Please design the stand-off that carries one end of a door's grab bar; each door has two, so we make 40 a year.

Put z = 0 on the door's front, a flat stainless 304 face, with z pointing outward. The bar is a 16 mm round of the same steel, lying parallel to the door with its axis at z = 55. In its back it has a flat-bottomed hole, 8 mm in diameter, that ends at the bar's axis. The stand-off enters that hole and must set the bar's distance without a gauge.

Someone leaning on the door may put 200 N on one end of the bar, in any direction. The handle is wiped with alcohol daily and must never work loose.

A sideways push is the case that counts: 200 N × 55 mm = 11 N m at the door. A 12 mm round sees 11,000 / 170 = 65 MPa there. If the whole post were as thin as the bar's hole, 8 mm, it would reach 219 MPa, beyond the yield of stainless 304.

So the post is 12 mm thick for 47 mm and steps down to a tenon 8 mm across and 8 mm long. The shoulder meets the back of the bar at 55 − 8 = 47 mm and sets the distance; the tenon ends at the bar's axis. Where the tenon leaves the shoulder, the lever is only 8 mm and the stress about 32 MPa.

Both ends are welded, since a screw could loosen, and stainless 304 matches door and bar. The post is a turning job: face a 12 mm bar to length and turn one tenon. The door end stays plain and square for its weld.

The part in CadQuery (millimetres):

```python
"""Handle post."""

import cadquery as cq

HANDLE_OFF = 55


def make_handle_post():
    return (
        cq.Workplane("XY")
        .circle(6)
        .extrude(HANDLE_OFF - 8)
        .faces(">Z")
        .workplane()
        .circle(4)
        .extrude(8)
    )


result = make_handle_post()
```
